Middle housing of a walking-assist joint drive; it joins bearing, gear and motor. Zero is the output bearing's rear face, plus rearward.
- Front housing: 65 mm bore, rear face at 16, eight M3 threads at (±33.2, ±16.5) and (±16.5, ±33.2), 3 mm dowel at (25, 25). This part must squeeze the bearing's split ring.
- Fixed gear ring: 50 mm outside, 6.5 to 12.5, six M3 screws on 44 mm, 28 N m.
- Motor cartridge: 37.01 mm pilot, 54 mm body from 19 with its own O-ring at 21 to 23, which seals in this part, 64 mm flange resting at 34.5, three M2.5 screws on 59.2 mm at 50, 170 and 300 degrees.
- Cover at 36: M3 screws at (-25, 25) and (25, -25).
- Cable clamp on the -Y side: M3 at x ±10, height 25.
- M5 mounting heads at the corners, on 88 mm, must stay reachable.

Ring and motor must run true within 0.016 mm. Grease-tight. Stay inside 77 mm square. Twenty a year.

True running decides how it is made. A 6 mm web carries the gear ring on its front and centres the motor in its 37 mm bore, so ring seat, bore and spigot are turned in one chucking and gauged. The material is 6061-T6. The gear's 28 N m puts 28 / (6 x 0.022) = 212 N across each ring screw. Held by friction at 0.15, that asks 1.4 kN of clamp force, which 6 mm of thread in the web takes easily.

The spigot is 16.2 mm long from bearing to shoulder, while the front housing is 16 mm deep. The 0.2 mm gap makes the eight M3 screws squeeze the bearing ring and not the housings. An O-ring groove in the spigot keeps the grease in.

Behind the web, a 54.1 mm room takes the cartridge, whose O-ring seals on the room's wall, and a ledge at 34.5 mm takes its flange. The outside is 75 mm square, with a flute of 14.5 mm radius at each corner. A key reaches the M5 heads there, so the closed drive can be mounted.

The model, in CadQuery:

```python
"""Motor housing. Its spigot clamps the output bearing, and its web carries the toothed ring and centres the motor."""

from math import cos, radians, sin
import cadquery as cq

PITCH = {2: 0.4, 2.5: 0.45, 3: 0.5, 5: 0.8, 6: 1}
CLEAR = {2: 2.2, 2.5: 2.9, 3: 3.4, 5: 5.5, 6: 6.6}
COUNTERBORE = {3: 6, 5: 9}
SNUG = 0.01
LEAD_IN = 0.4
DOWEL_OUT = 2.5
DOWEL_HOLE = 3.1
DOWEL_ROOM = DOWEL_OUT + 0.3
GLAND_W = 2
GLAND_DEPTH = 1.15
SQUARE = 75
NOTCH_R = 14.5
GEAR_Z = 16
MOTOR_Z = 36
COVER_Z = 48
COVER_SCREWS = [(-25, 25), (25, -25)]
OUTLET_SCREWS = [(-10, 25), (10, 25)]
ROLLER_OD = 65
ROLLER_W = 10
ROLLER_Z = -10
SHOULDER_D = 57
HUB_Z = ROLLER_Z + ROLLER_W
CASE_Z = GEAR_Z + 0.2  # the housings stand clear, so that their screws squeeze the bearing's split ring
CUP_L = 24.5
SPLINE_D = 50
SPLINE_W = 6
SPLINE_PCD = 44
SPLINE_SCREWS = 6
CUP_Z = -12
RIM_Z = CUP_Z + CUP_L
SPLINE_Z = RIM_Z - SPLINE_W
WEB_BORE = 37
WEB_Z = 18.5
SLEEVE_ROOM = 54.1
GLAND_Z = (11.5, 21)
SLEEVE_FLANGE = (34.5, 37.5)
SLEEVE_PCD = 59.2
REGISTER_D = 64
CASE_SCREWS = [(sx * x, sy * y) for x, y in ((33.2, 16.5), (16.5, 33.2)) for sx in (1, -1) for sy in (1, -1)]
CASE_DOWEL, CASE_SCREW_Z, M3_THREAD, SMALL_THREAD = (25, 25), 30, 7.5, 5.8


def polar(r, angle):
    return r * cos(radians(angle)), r * sin(radians(angle))


SLEEVE_HOLES = [polar(SLEEVE_PCD / 2, angle) for angle in (50, 170, 300)]  # uneven, so that the motor goes in with its leads at the outlet only


def chamfered(corners):
    """(diameter, z) or (diameter, z, chamfer) corners as (radius, z) points."""
    points = [cq.Vector(c[0] / 2, c[1]) for c in corners]
    out = []
    for k, (corner, p) in enumerate(zip(corners, points)):
        out += [p + (points[n % len(points)] - p).normalized() * corner[2] for n in (k - 1, k + 1)] if len(corner) > 2 else [p]
    return [(p.x, p.y) for p in out]


def turned(corners):
    return cq.Workplane("XZ").polyline(chamfered(corners)).close().revolve(360, (0, 0, 0), (0, 1, 0))


def blind(d, depth, drill, extra):
    """The room of a tapped or reamed hole under z = 0, with the drilled end below it."""
    return turned([(0, 0), (d, 0), (d, -depth), (drill, -depth), (drill, -depth - extra), (0, -depth - extra - 0.3 * drill)])


def tapped(d, depth):
    return blind(d, depth, d - PITCH[d], 1.6 * PITCH[d])


def case_block(z, height):
    """The square, with a flute at each corner for the mounting screws."""
    flutes = cq.Workplane(origin=(0, 0, z)).rarray(SQUARE, SQUARE, 2, 2).circle(NOTCH_R).extrude(height)
    return cq.Workplane(origin=(0, 0, z)).rect(SQUARE, SQUARE).extrude(height).cut(flutes).edges("|Z").fillet(1.5)


MOTOR_BAR = 90
MOTOR_OUTSIDE = [(ROLLER_OD - SNUG, HUB_Z, LEAD_IN), (ROLLER_OD - SNUG, CASE_Z), (MOTOR_BAR, CASE_Z), (MOTOR_BAR, MOTOR_Z)]
MOTOR_FRONT = [(SHOULDER_D, HUB_Z), (SHOULDER_D, SPLINE_Z + 1), (SPLINE_D, SPLINE_Z + 1, LEAD_IN), (SPLINE_D, RIM_Z), (WEB_BORE, RIM_Z)]
MOTOR_REAR = [(WEB_BORE, WEB_Z, LEAD_IN), (SLEEVE_ROOM, WEB_Z), (SLEEVE_ROOM, SLEEVE_FLANGE[0] - 1.2), (SLEEVE_ROOM + 0.9, SLEEVE_FLANGE[0]), (REGISTER_D + 0.4, SLEEVE_FLANGE[0]), (REGISTER_D + 0.4, MOTOR_Z)]


def gland(bore, z):
    """The groove for an O-ring that seals in that bore."""
    return cq.Workplane(origin=(0, 0, z)).circle(bore / 2 + 0.5).circle(bore / 2 - GLAND_DEPTH).extrude(GLAND_W)


spline_holes = (
    cq.Workplane(origin=(0, 0, RIM_Z))
    .polarArray(SPLINE_PCD / 2, 0, 360, SPLINE_SCREWS)
    .circle(3 / 2)
    .extrude(WEB_Z - RIM_Z)
)
dowel_hole = cq.Workplane(origin=(*CASE_DOWEL, CASE_Z)).circle(DOWEL_HOLE / 2).extrude(DOWEL_ROOM)

housing = (
    turned(MOTOR_OUTSIDE + (MOTOR_FRONT + MOTOR_REAR)[::-1])
    .intersect(case_block(HUB_Z, COVER_Z))
    .cut(gland(ROLLER_OD, GLAND_Z[0]))
    .cut(spline_holes)
    .cut(dowel_hole)
    .copyWorkplane(cq.Workplane(origin=(0, 0, MOTOR_Z)))
    .pushPoints(CASE_SCREWS)
    .cboreHole(CLEAR[3], COUNTERBORE[3], MOTOR_Z - CASE_SCREW_Z)
)
for x, y in COVER_SCREWS:
    housing = housing.cut(tapped(3, M3_THREAD).translate((x, y, MOTOR_Z)))
for x, y in SLEEVE_HOLES:
    housing = housing.cut(tapped(2.5, SMALL_THREAD).translate((x, y, SLEEVE_FLANGE[0])))
for x, z in OUTLET_SCREWS:
    housing = housing.cut(tapped(3, M3_THREAD).rotate((0, 0, 0), (1, 0, 0), 90).translate((x, -SQUARE / 2, z)))

result = housing
```
